Each of two vacuum circuits on a glazing trolley needs a block that joins its air parts, so 200 are needed a year. The tank side links a reserve tank, a check valve to the pump and a vacuum switch. The cup side links a filter, a 40 mm gauge and a second switch. All have G1/8 threads. A release valve bridges the two sides from below; its two ports are 34 mm apart in line with the block, and two M4 screws sit 26 mm apart across it. The block hangs under a bar 50 mm wide, in a space 140 mm long. It works at 80 kPa below the atmosphere, outdoors.

Separate tees would give many joints that can leak, so the passages are drilled in one bar. It is 40 x 22 mm aluminium 6061-T6, sawn to 136 mm, which leaves 4 mm of the space free.

A passage is drilled 56 mm deep from each end and closed with a plug. About 19 mm of solid metal stays between their points, so the tank and cup sides meet only through the release valve. The valve's two 4 mm ports rise into these passages, and its M4 screws bite in the solid middle.

Tank, check valve, gauge and filter face the rear, and the two switches face the front. The gauge has 34 mm or more to each neighbour's axis, since its dial needs a 20 mm radius. Two 5.5 mm holes near the ends, 13 mm off the centre line, pass beside the passages and take the M5 screws that hold the block.

The part in build123d (millimetres):

```python
"""Manifold. Two galleries, tank side and cup side, which the release valve bridges."""

import math
from build123d import *

FRONT = (1, 0, 0)
LEFT = (0, 1, 0)
UP = (0, 0, 1)
SIDES = (-1, 1)  # right, left
ON_BASE = (Align.CENTER, Align.CENTER, Align.MIN)
G18, G14 = 9.73, 13.16  # major diameters of the pipe threads G1/8 and G1/4 (ISO 228)
CLEAR = {3: 3.4, 4: 4.5, 5: 5.5, 6: 6.6, 8: 9, 10: 11}
TAP_DRILL = {3: 2.5, 4: 3.3, 5: 4.2, 6: 5, 8: 6.8, 10: 8.5, 16: 14, 20: 18.5, 24: 22, G18: 8.8, G14: 11.8}


def tan(angle):
    return math.tan(math.radians(angle))


def hole(at, along, d, depth, kind="drilled", drilled=0):
    """A drilled, tapped, reamed or bored hole. A blind one is drilled on to the depth `drilled`, and ends in the drill's point."""
    return {"at": at, "along": along, "d": d, "depth": depth, "kind": kind, "drilled": drilled}


def at(x, y, z, axis=UP, across=None):
    """A place whose Z lies along axis, and its X along across."""
    return Location(Plane((x, y, z), x_dir=across or (FRONT if abs(tuple(axis)[0]) < 0.5 else LEFT), z_dir=axis))


MANIFOLD = (40, 136, 22)
MANIFOLD_SCREWS = [(13, s * 61) for s in SIDES]
GALLERY = 56
BACK_PORTS, FRONT_PORTS = {"tank": -52, "check": -26, "gauge": 20, "filter": 54}, {"tank": -26, "cups": 20}
VALVE_PORT_Y = 17
VALVE_SCREW_X = 13
MANIFOLD_HOLES = [*[hole((0, s * MANIFOLD[1] / 2, MANIFOLD[2] / 2), (0, -s, 0), G18, 10, "tapped", GALLERY) for s in SIDES],
                  *[hole((s * MANIFOLD[0] / 2, y, MANIFOLD[2] / 2), (-s, 0, 0), G18, 10, "tapped", MANIFOLD[0] / 2) for s, ports in zip(SIDES, (BACK_PORTS, FRONT_PORTS)) for y in ports.values()],
                  *[hole((0, s * VALVE_PORT_Y, 0), UP, 4, MANIFOLD[2] / 2) for s in SIDES],
                  *[hole((s * VALVE_SCREW_X, 0, 0), UP, 4, 11, "tapped", 14) for s in SIDES],
                  *[hole((*p, 0), UP, CLEAR[5], MANIFOLD[2]) for p in MANIFOLD_SCREWS]]


def drill(holes):
    """Cuts the holes in the part that is being built."""
    for h in holes:
        with Locations(at(*h["at"], h["along"])):
            Cylinder(h["d"] / 2, h["depth"], align=ON_BASE, mode=Mode.SUBTRACT)
            if h["drilled"]:
                core = (TAP_DRILL[h["d"]] if h["kind"] == "tapped" else h["d"]) / 2
                Cylinder(core, h["drilled"], align=ON_BASE, mode=Mode.SUBTRACT)
                with Locations((0, 0, h["drilled"])):
                    Cone(core, 0, core / tan(59), align=ON_BASE, mode=Mode.SUBTRACT)


with BuildPart() as part:
    Box(*MANIFOLD, align=ON_BASE)
    drill(MANIFOLD_HOLES)

result = part.part
```
